This plate carries the fixed knife of a pneumatic tape shear and ties it to the bracket above; 300 are needed a year. Take x forward from the cylinder's front face, y from its centreline and z up from the floor. The bracket covers x 0 to 31.5 and y ±22.5, with a tongue 19.96 mm wide from x 0 reaching down to z 6.5, the rest standing at z 9, and M4 threads at (4, ±10) and (25.5, ±15). The knife's shim lies at z 4.5 over x 0 to 31.5, y 35.5 to 57.5; the knife locates against a shoulder at y 35.5, turned 0.3° about x 44.5, with M4 screws near (6, 47) and (25, 47). Cutting presses 300 N down at x 96. A lever hub of 9 mm radius, 11 mm wide about y 0, turns at x 15, z 17; on the same axis the moving knife's arm swings over y 23.5 to 33 and comes down to z 7.2 above the wing. The cylinder's underside is at z 11.5, back to x -53, and M4 threads are wanted at (-64.5, ±14.5). Keep it stiff, light and rust-free.

The knife's load twists the side wing: 300 N × 80 mm is 24 N m, about 60 MPa on a section 31.5 by 6.5 mm and up to 125 MPa where the seat leaves 4.5 mm. Stiffness decides, so I take C45 steel rather than aluminium, which would give three times as much.

It is milled from flat bar in two set-ups and nickel plated against rust. The body is 9 mm thick. A cross slot 20 mm wide and 2.5 mm deep takes the tongue, with its floor and the face beside it each held to ±0.01 mm so that both bear. A round notch in the slot's front wall widens the clearance round the lever's hub, which would otherwise be 0.4 mm. The knife seat is cut 2 mm into the wing, which leaves the angled shoulder standing; the knife's screws need not locate anything. A 7 mm radius eases the wing's rear corner. Countersinks underneath keep the bracket's screws inside the floor face. Under the cylinder a pocket 48 by 31 by 6 mm takes out nearly 70 g where little load passes.

The model, in build123d:

```python
"""Base."""

from math import cos, radians, sin
from build123d import *

CLEAR = {3: 3.4, 4: 4.5, 5: 5.5}
SUNK_HEAD = {3: 6.72, 4: 8.96}
SINK = 0.1  # countersunk heads lie this far under their face
MOUTH = 0.2  # chamfer at the mouth of a tapped hole
LEAD_IN = 0.3  # chamfer of bores and pin ends
EDGE = 0.4  # chamfer of edges that a hand meets
WIDTH, BASE_T, BASE_REAR, FOOT_X, BASE_R, BASE_FRONT_R = 45, 9, -70, 31.5, 3, 0.8
SLOT_W, SLOT_Z = 20, 6.5
REAR_HOLES = [(-64.5, -14.5), (-64.5, 14.5)]  # M4
CUT_Y, WING_Y, PAD_Z, WING_R = 35.5, 57.5, 4.5, 7  # the wing carries the lower knife
POCKET_X, POCKET_L, POCKET_W, POCKET_DEPTH, POCKET_R = -29, 48, 31, 6, 7
HUB_NOTCH_D = 14  # in the slot's front wall, for the lever's hub
BASE_SCREWS = [(4, -10), (4, 10), (25.5, -15), (25.5, 15)]
THROAT_X = 44.5
LOWER_SCREWS = [(6, 11.5), (25, 11.5)]
KNIFE_SET = 0.3  # degrees that the edge leans into the upper knife's path, so that they touch only where they cross


def turned(point, angle):
    c, s = cos(radians(angle)), sin(radians(angle))
    return point[0] * c - point[1] * s, point[0] * s + point[1] * c


def on_seat(x, y, z=0.0):
    """A place of the lower knife, in the frame: the knife is turned about its throat by the set."""
    along, aside = turned((x - THROAT_X, y), -KNIFE_SET)
    return THROAT_X + along, CUT_Y + aside, z


def outline(*corners):
    """A face within corners (x, y) or (x, y, radius)."""
    area = sum(a[0] * b[1] - b[0] * a[1] for a, b in zip(corners, corners[1:] + corners[:1]))
    with BuildSketch() as sketch:
        Polygon(*[c[:2] for c in (corners if area > 0 else corners[::-1])], align=None)
        for x, y, radius in (c for c in corners if len(c) > 2):
            fillet(sketch.vertices().sort_by_distance((x, y, 0))[0], radius)
    return sketch.sketch


def round_body(*profile):
    """A solid of revolution about z, from corners (diameter, z) or (diameter, z, radius)."""
    with BuildPart() as body:
        revolve(Plane.XZ * outline(*[(d / 2, *rest) for d, *rest in profile]), Axis.Z)
    return body.part


def reamed_hole(d, length, mouth=LEAD_IN):
    """A through hole from z = 0 downward, with a lead-in at its mouth."""
    return round_body((0, 0), (d + 2 * mouth, 0), (d, -mouth), (d, -length), (0, -length))


def sunk_hole(d, length):
    """A countersunk clearance hole from z = 0 downward."""
    return reamed_hole(CLEAR[d], length, (SUNK_HEAD[d] - CLEAR[d]) / 2 + SINK)


def facing(origin, normal):
    return Location(Plane(origin, z_dir=normal))


def plate_outline():
    side = WIDTH / 2
    return outline((BASE_REAR, -side, BASE_R), (FOOT_X, -side, BASE_FRONT_R), (FOOT_X, side), (BASE_REAR, side, BASE_R))


def base_outline():
    side = WIDTH / 2
    return outline((BASE_REAR, -side, BASE_R), (FOOT_X, -side, BASE_FRONT_R), (FOOT_X, WING_Y), (0, WING_Y, BASE_R), (0, side, WING_R), (BASE_REAR, side, BASE_R))


def pocket_outline():
    with BuildSketch() as sketch:
        with Locations((POCKET_X, 0)):
            RectangleRounded(POCKET_L, POCKET_W, POCKET_R)
    return sketch.sketch


with BuildPart() as base:
    extrude(plate_outline(), BASE_T)
    chamfer(base.edges().group_by(Axis.Z)[-1], EDGE)
    extrude(base_outline(), SLOT_Z)
    chamfer(base.edges().group_by(Axis.Z)[0], EDGE)
    with BuildSketch(Plane.XY.offset(SLOT_Z)):  # cross slot for the bracket's tongue
        Rectangle(SLOT_W, WIDTH, align=(Align.MIN, Align.CENTER))
        with Locations((SLOT_W, 0)):
            Circle(HUB_NOTCH_D / 2)
    extrude(amount=BASE_T, mode=Mode.SUBTRACT)
    with Locations(on_seat(-1, 0, PAD_Z)):  # seat and shoulder of the lower knife
        Box(THROAT_X, WING_Y, BASE_T, rotation=(0, 0, -KNIFE_SET), align=Align.MIN, mode=Mode.SUBTRACT)
    extrude(Pos(Z=BASE_T) * pocket_outline(), -POCKET_DEPTH, mode=Mode.SUBTRACT)
    with Locations(*[facing((x, y, 0), (0, 0, -1)) for x, y in BASE_SCREWS]):
        add(sunk_hole(4, BASE_T), mode=Mode.SUBTRACT)
    with Locations(*[on_seat(x, y, PAD_Z) for x, y in LOWER_SCREWS]):
        add(reamed_hole(4, PAD_Z, MOUTH), mode=Mode.SUBTRACT)
    with Locations(*[(x, y, BASE_T) for x, y in REAR_HOLES]):
        add(reamed_hole(4, BASE_T, EDGE), mode=Mode.SUBTRACT)

result = base.part
```
